In a palletizing robot's shoulder, the lower arm must carry a fixed stub axle on which the neighbouring crank's hub turns, so that a link's pull on the crank doesn't tilt the arm's main bearing. From the arm's reducer face, the arm has a 100 mm bore 14 mm deep, of which the reducer's pilot fills the first 6 mm, then a 95 mm bore through to 55 mm; the crank begins at 103 mm, its bearing (55 x 100 x 31 mm) lies from 107 to 138 mm, and another reducer's pilot blocks the way at 164 mm. The radial load at the bearing reaches 56 kN as the crank swings to and fro; build 400 a year.

This is a cantilever, so I put the diameter where the bending is. I turn it from tempered 42CrMo4 bar and grind the arm's seat and the bearing's seat in one holding, which keeps them in line.

The shank is 95.08 mm at its upper limit, pressed into the 95 mm bore. A 99.5 mm head, 7.5 mm thick, sits in the larger bore 0.5 mm behind the reducer's pilot. If the press ever slipped, the journal still couldn't leave.

Past the arm it tapers to a 66 mm neck. Where the taper ends, 56 kN acts on a lever of 55 mm: 3.1 kN m, or 110 MPa. The neck's end is the bearing's shoulder. The 55.02 mm seat follows, with a circlip groove behind the bearing, and the end stands at 145 mm, well short of the other reducer.

CAD program (build123d, mm):

```python
"""Hub journal. Pressed into the lower arm, where the reducer's pilot traps its head.

z runs along the journal's axis toward the crank; the arm's reducer face lies at z = -85.
"""

import math
from dataclasses import dataclass
from build123d import *

TIGHT = 0.04
SNUG = 0.01
HUB_Y = 85
HUB_PILOT_D = 100
ARM_HUB_IN = -30
HUB_BEARING, HUB_BEARING_Y, HUB_SOCKET_D, HUB_SEAT = (55, 100, 31), 22, 95, 14
CUT = Mode.SUBTRACT


def closed(turns):
    """The face inside a chain of corners (one point) and arcs (three points), joined by lines."""
    edges = []
    for this, after in zip(turns, turns[1:] + turns[:1]):
        if len(this) == 3:
            edges.append(Edge.make_three_point_arc(*this))
        if (this[-1] - after[0]).length > 1e-6:
            edges.append(Edge.make_line(this[-1], after[0]))
    face = Face(Wire(edges))
    return face if face.normal_at().Z > 0 else -face


def outline(corners):
    """A polygon of (u, v) or (u, v, corner radius)."""
    points, turns = [Vector(c[0], c[1]) for c in corners], []
    for k, (corner, p) in enumerate(zip(corners, points)):
        if len(corner) == 2:
            turns.append([p])
            continue
        a, b = (points[k - 1] - p).normalized(), (points[(k + 1) % len(points)] - p).normalized()
        half, r = math.acos(a.dot(b)) / 2, corner[2]
        turns.append([p + a * r / math.tan(half), p + (a + b).normalized() * (r / math.sin(half) - r), p + b * r / math.tan(half)])
    return closed(turns)


def turned(profile, on=Plane.XY, mode=Mode.ADD):
    """Revolves a half section of (diameter, z) or (diameter, z, corner radius) about the plane's normal."""
    half = outline([(p[0] / 2, *p[1:]) for p in profile])
    return revolve(Plane(on.origin, on.x_dir, -on.y_dir) * half, Axis(on.origin, on.z_dir), mode=mode)


def chamfered(profile, size=0.8):
    """The same half section, drawn anticlockwise, with a lead-in on each outside corner."""
    out = []
    for k, (d, z) in enumerate(profile):
        p = Vector(d / 2, z)
        a, b = (Vector(q[0] / 2, q[1]) - p for q in (profile[k - 1], profile[(k + 1) % len(profile)]))
        c = min(size, a.length * 0.4, b.length * 0.4)
        if d and a.cross(b).Z < 0 and abs(a.dot(b)) < 1e-6 and c > 0.25:
            out += [(2 * q.X, q.Y) for q in (p + a.normalized() * c, p + b.normalized() * c)]
        else:
            out.append((d, z))
    return out


def sleeve(bore, d, a, b):
    return [(bore, a), (d, a), (d, b), (bore, b)]


def drill(*patterns):
    for h in patterns:
        mouth = [(h.d, -h.bore[1]), (h.bore[0], -h.bore[1]), (h.bore[0], 0)] if h.bore[1] else [(h.d, (h.d - h.sink) / 2),
                (h.sink, 0)] if h.sink else [(h.d, 0)]
        floor = [(0, -h.depth)]
        if h.blind:
            floor = [(0, -h.drilled - 0.3 * h.core)] + ([(h.core, -h.drilled), (h.core, -h.depth)] if h.pitch else [])
        tool = turned([*floor, (h.d, -h.depth), *mouth, (0, 0)], mode=Mode.PRIVATE)
        add([h.face.location * Pos(u, v) * tool for u, v in h.spots], mode=CUT)


@dataclass(frozen=True)
class Groove:
    """A groove from z upward, in a shaft or a bore of diameter d."""
    d: float
    root: float
    z: float
    w: float

    def cut(self):
        turned(sleeve(*sorted((self.root, self.d + math.copysign(1, self.d - self.root))), self.z, self.z + self.w), mode=CUT)


@dataclass(frozen=True)
class Circlip:
    """Sizes of a DIN 471 ring for a shaft, or of a DIN 472 ring for a bore."""
    d: float
    t: float
    root: float
    slot: float
    back: float
    lug: float
    gap: float
    eye: float

    def groove(self, z, way):
        """Beside a face at z, on the side that way points to."""
        return Groove(self.d, self.root, min(z, z + way * self.slot), self.slot)


CLIP_55 = Circlip(55, 2, 52, 2.15, 5.4, 7.2, 6.6, 2.5)


def machined(profile, features, *patterns):
    """A turned piece with its grooves, splines and keyseats, and its holes."""
    with BuildPart() as p:
        turned(profile)
        for feature in features:
            feature.cut()
        drill(*patterns)
    return p.part


HUB_SHANK_D, HUB_NECK_D, HUB_JOURNAL_D = HUB_SOCKET_D + 2 * TIGHT, 66, HUB_BEARING[0] + 2 * SNUG
HUB_CLIP_GROOVE = CLIP_55.groove(HUB_BEARING_Y + HUB_BEARING[2], 1)
HUB_JOURNAL = chamfered([(0, 6.5 - HUB_Y), (HUB_PILOT_D - 0.5, 6.5 - HUB_Y), (HUB_PILOT_D - 0.5, HUB_SEAT - HUB_Y), (HUB_SHANK_D, HUB_SEAT - HUB_Y),
                         (HUB_SHANK_D, ARM_HUB_IN - 2), (HUB_SOCKET_D - 1, ARM_HUB_IN), (HUB_NECK_D + 6, ARM_HUB_IN + 4), (HUB_NECK_D, ARM_HUB_IN + 12),
                         (HUB_NECK_D, HUB_BEARING_Y), (HUB_JOURNAL_D, HUB_BEARING_Y), (HUB_JOURNAL_D, HUB_CLIP_GROOVE.z + 7), (0, HUB_CLIP_GROOVE.z + 7)], 0.5)


def way(frame, x=0, y=0, z=1):
    return [round(v, 6) for v in ((frame * Pos(x, y, z)).position - frame.position).normalized()]


result = machined(HUB_JOURNAL, [HUB_CLIP_GROOVE])
```
